Spray tips on a crop drone clog and get swapped in the field, often with gloves on. This part holds one tip on its nozzle. The datum is the underside of the tip's flange, up toward the nozzle. The flange is 15 mm across and 2.5 mm thick; below it the tip's body is 11 mm across and reaches 13.5 mm down, and its end must stay clear so the fan can open. A 2 mm rubber gasket lies on the flange, to be squeezed by 0.3 mm. The nozzle's end is then 4.2 mm up and carries an M18 x 1.5 external thread 11 mm long, with a wider collar from 15.7 mm up. The pump's relief valve opens at 5 bar. The part lives in pesticide and sun, and 2,000 are made a year.

At 5 bar the liquid pushes on the 15 mm flange with at most 177 mm² × 0.5 MPa = 88 N. That is little for a plastic thread, so the hand decides the shape.

I mould it in acetal, which slides well on the thread and takes up little water. Plain acetal chalks and cracks in the sun, so it must be a UV-stabilised grade. Two wings, 35 mm across and 2.5 to 2.9 mm thick, give gloved fingers a grip. The body is 24 mm across at the open end and tapers slightly to leave the mould.

From the seat it reaches up 14 mm, stopping 1.7 mm short of the nozzle's collar, so it tightens on the gasket and never on the collar. The thread is 11 mm deep and engages nearly 10 mm. It is cut after moulding, so the mould needs no unscrewing core. Below the thread a 3 mm deep pocket houses the flange.

The nose goes only 5 mm below the seat, with a hole of 11.4 mm widening to 11.7, so 8.5 mm of the tip stands free.

The part in CadQuery (millimetres):

```python
"""Nozzle cap. A wing nut that draws the tip against its gasket; z = 0 is the tip's seat."""

import math
import cadquery as cq

NOZZLE_THREAD = 18
NOZZLE_PITCH = 1.5
TIP_D = 11
CAP_D, CAP_L, CAP_NOSE_D, CAP_NOSE_L, CAP_WING_W, CAP_WING_T, CAP_TAP = 24, 14, 16, 5, 35, 2.5, 11


def tan(angle):
    return math.tan(math.radians(angle))


top, rim, core = CAP_L, CAP_D / 2, (NOZZLE_THREAD - NOZZLE_PITCH) / 2
cap = (
    cq.Workplane("XZ")
    .polyline([
        (NOZZLE_THREAD / 2, top),
        (rim, top),
        (rim - CAP_L * tan(2.5), -1),
        (CAP_NOSE_D / 2, -CAP_NOSE_L),
        (TIP_D / 2 + 0.35, -CAP_NOSE_L),
        (TIP_D / 2 + 0.2, 0),
        (core - CAP_L * tan(0.6), 0),
        (core - CAP_TAP * tan(0.6), top - CAP_TAP),
        (NOZZLE_THREAD / 2, top - CAP_TAP),
    ])
    .close()
    .revolve(360, (0, 0, 0), (0, 1, 0))
)

wing_outline = (
    cq.Sketch()
    .rarray(CAP_WING_W - 7, 1, 2, 1)
    .rect(7, CAP_WING_T + 0.4)
    .reset()
    .vertices()
    .fillet(1)
)
wings = cq.Workplane("YX", origin=(0, 0, top)).placeSketch(wing_outline).extrude(top - 1, taper=1)

result = cap.union(wings)
```
